Frame for a grinder's clear eye shield. Datum: hinge axis x, with x 0 at the wheel's mid-plane; y runs from the hinge toward the pane.

- Pane: oval, 111.2 × 91.2 mm, 2 thick, centred at y 55, long axis along x. Two M3 screws at x ±19, y 22.
- Support arm: its flat face is at x -27, on the motor's side. It is 12.5 mm wide with a round end, and bows downward on a 102.5 mm radius between its pivot on the guard and the hinge, 117.5 mm apart. Its angle is that of the straight line between the two.
- Hinge bolt: fixed against turning in the arm; round shank 7 mm across, 8.5 long, ending 1 mm short of the arm; head 11 × 2.5 mm. A knob behind the arm pulls it with about 300 N.

The user tilts the shield by hand and it must stay there. With the arm raised 42°, it must stop on the arm's edge at 84.5° below level, short of the wheel. Sparks and grit hit it. We need 30,000 a year.

Holding by friction comes first. The hinge lug is 10 mm wide, and the bolt's head seats 9.5 mm from the arm. The shank ends 1 mm short of the arm, so the whole 300 N squeezes the lug. With friction of 0.15 on both faces that holds 300 × 0.15 × (4.9 + 4.5) = 420 Nmm. A shield of some 40 g, 50 mm from the hinge, pulls with 20 Nmm.

I mould the frame in PA6-GF30. An oval rim, 4.5 mm wide and 6 mm deep, has a 2 mm rebate that takes the pane flush with 0.4 mm of play. A 2.5 mm plate joins rim and lug, and bosses on it take melted-in M3 inserts. The lug is pocketed from the front to avoid a thick lump.

Beside the lug a rib reaches 5 mm over the arm. Its face is cut to the arm's curve, so it lands flat at the stop.

CAD program (FreeCAD, mm):

```python
"""Left shield frame."""

from math import radians, tan
import FreeCAD as App
import Part
from FreeCAD import Vector

HOUSING_L = 102
NECK_H = 67
WHEEL_X = 143
SEAT_DEPTH = 6
ARM_L = 117.5
ARM_SAG = 18.5
ARM_W = 12.5
ARM_T = 12
ARM_OFF = 8
ARM_RAISED = 42
SHIELD, SHIELD_Y, RIM_W, RIM_Z, RIM_H, PANE_T = (116, 96), 55, 4.5, 8, 6, 2
PLATE_EDGE, PANE_SCREW, LUG_R, LUG_W = 31, (19, 22), 7.5, 10
HINGE_D = 7
HINGE_HEAD = (11, 2.5)
HINGE_SEAT = 9.5
STOP_RIB = (5, 10.5)  # how far it stands over the arm, and from the hinge
SHIELD_HANGING = -84.5
BELL_X = HOUSING_L / 2
GUARD_X = BELL_X + NECK_H + SEAT_DEPTH
SHIELD_STOP = SHIELD_HANGING - ARM_RAISED
LUG_X = GUARD_X - ARM_OFF - WHEEL_X

X_AXIS = Vector(1, 0, 0)


def oval_band(inset, z0, z1, draft=0.15):
    """An oval slab from z0, drawn in by the draft at z1."""
    rx, ry = SHIELD[0] / 2 - inset, SHIELD[1] / 2 - inset
    start = Part.Ellipse(Vector(0, SHIELD_Y, z0), rx, ry)
    end = Part.Ellipse(Vector(0, SHIELD_Y, z1), rx - draft, ry - draft)
    return Part.makeLoft([Part.Wire(start.toShape()), Part.Wire(end.toShape())], True)


PANE_SCREWS = [(side * PANE_SCREW[0], PANE_SCREW[1]) for side in (1, -1)]
PLATE_UNDER = RIM_Z + RIM_H - 2.5


def hinge_room():
    """The bolt's hole in the lug, and the seat for its head."""
    r, head = HINGE_D / 2 + 0.1, HINGE_HEAD[0] / 2 + 0.2
    hole = Part.makeCone(r, r + 0.1, HINGE_SEAT, Vector(LUG_X, 0, 0), X_AXIS)
    seat = Part.makeCone(head, head + 0.1, LUG_W + 1 - HINGE_SEAT, Vector(LUG_X + HINGE_SEAT, 0, 0), X_AXIS)
    return hole.fuse(seat)


def stop_rib():
    """Lies on the arm's flank when the shield hangs, and keeps it from swinging on toward the wheel."""
    over, y = LUG_X - STOP_RIB[0], STOP_RIB[1]
    points = [(over, LUG_R + 0.3), (LUG_X + 0.3, LUG_R - 0.7), (LUG_X + 1.5, LUG_R - 0.7), (LUG_X + 1.5, y), (over, y)]
    root = Part.Face(Part.makePolygon([Vector(px, py, PLATE_UNDER) for px, py in points + points[:1]]))
    foot = root.makeOffset2D(-PLATE_UNDER * tan(radians(0.8)))
    foot.translate(Vector(0, 0, -PLATE_UNDER))
    rib = Part.makeLoft([root.Wires[0], foot.Wires[0]], True, True)
    # the arm's outer flank is an arc about the centre of its bow
    bow = (ARM_L**2 / 4 + ARM_SAG**2) / (2 * ARM_SAG)
    flank = Part.makeCylinder(
        bow + ARM_W / 2, 2 * ARM_T, Vector(LUG_X - ARM_T, -ARM_L / 2, bow - ARM_SAG), X_AXIS
    )
    flank.rotate(Vector(0, 0, 0), X_AXIS, -SHIELD_STOP)
    return rib.cut(flank)


def frame_lug():
    """Its flat side is clamped to the arm."""
    r = LUG_R - 0.3
    left, right = Vector(LUG_X, -r, 0), Vector(LUG_X, r, 0)
    round_end = Part.Arc(left, Vector(LUG_X, 0, -r), right).toShape()
    sides = Part.makePolygon(
        [right, Vector(LUG_X, LUG_R, PLATE_UNDER), Vector(LUG_X, -LUG_R, PLATE_UNDER), left]
    )
    lug = Part.Face(Part.Wire([round_end] + sides.Edges)).extrude(Vector(LUG_W + 1, 0, 0))
    end, lean = LUG_X + LUG_W, 20 * tan(radians(0.6))
    points = [(end - lean, -20), (end + 5, -20), (end + 5, 20), (end + lean, 20), (end - lean, -20)]
    beyond = Part.Face(Part.makePolygon([Vector(x, -20, z) for x, z in points])).extrude(Vector(0, 40, 0))
    return lug.cut(beyond).cut(hinge_room())


def lug_pocket():
    corner_r = 1
    length, width = LUG_W - 5 - 2 * corner_r, 2 * LUG_R - 5 - 2 * corner_r
    depth = RIM_Z + RIM_H - LUG_R + 0.5
    corner = Vector(LUG_X + LUG_W / 2 - length / 2, -width / 2, RIM_Z + RIM_H)
    core = Part.makePlane(length, width, corner)
    mouth = core.makeOffset2D(corner_r)
    floor = core.makeOffset2D(corner_r - depth * tan(radians(1.5)))
    floor.translate(Vector(0, 0, -depth))
    return Part.makeLoft([mouth.Wires[0], floor.Wires[0]], True, True)


def make_left_frame():
    """X is the hinge's axis. The pane lies in a rebate on the side toward the machine."""
    top, seat = RIM_Z + RIM_H, RIM_Z + PANE_T
    rim = (
        oval_band(0, PLATE_UNDER, top, 0.6)
        .fuse(oval_band(0, PLATE_UNDER, RIM_Z))
        .cut(oval_band(RIM_W, PLATE_UNDER, top + 1, -0.4))
        .cut(oval_band(RIM_W, PLATE_UNDER, RIM_Z - 1, -0.2))
        .cut(oval_band(2, seat, RIM_Z - 1, -0.1))
    )
    left = Vector(-39, PLATE_EDGE - 9, PLATE_UNDER)
    right = Vector(39, PLATE_EDGE - 9, PLATE_UNDER)
    by_lug = Vector(LUG_X + LUG_W + 5, 0, PLATE_UNDER)
    arcs = [
        Part.Arc(left, Vector(0, PLATE_EDGE, PLATE_UNDER), right).toShape(),
        Part.Arc(right, Vector(20, 7, PLATE_UNDER), by_lug).toShape(),
    ]
    lines = Part.makePolygon([
        by_lug,
        Vector(LUG_X + LUG_W + 0.5, -LUG_R, PLATE_UNDER),
        Vector(LUG_X, -LUG_R, PLATE_UNDER),
        Vector(LUG_X, LUG_R - 1, PLATE_UNDER),
        Vector(LUG_X - STOP_RIB[0] - 0.3, LUG_R, PLATE_UNDER),
        left,
    ])
    plate = Part.Face(Part.Wire(arcs + lines.Edges)).extrude(Vector(0, 0, top - PLATE_UNDER))
    frame = rim.fuse(plate).fuse(frame_lug()).fuse(stop_rib()).cut(lug_pocket())
    for x, y in PANE_SCREWS:
        frame = frame.fuse(Part.makeCone(4, 4.2, PLATE_UNDER - seat, Vector(x, y, seat)))
    for x, y in PANE_SCREWS:
        frame = frame.cut(Part.makeCylinder(2, RIM_H, Vector(x, y, seat)))
    return frame.removeSplitter()


result = make_left_frame()
Part.show(result)
```
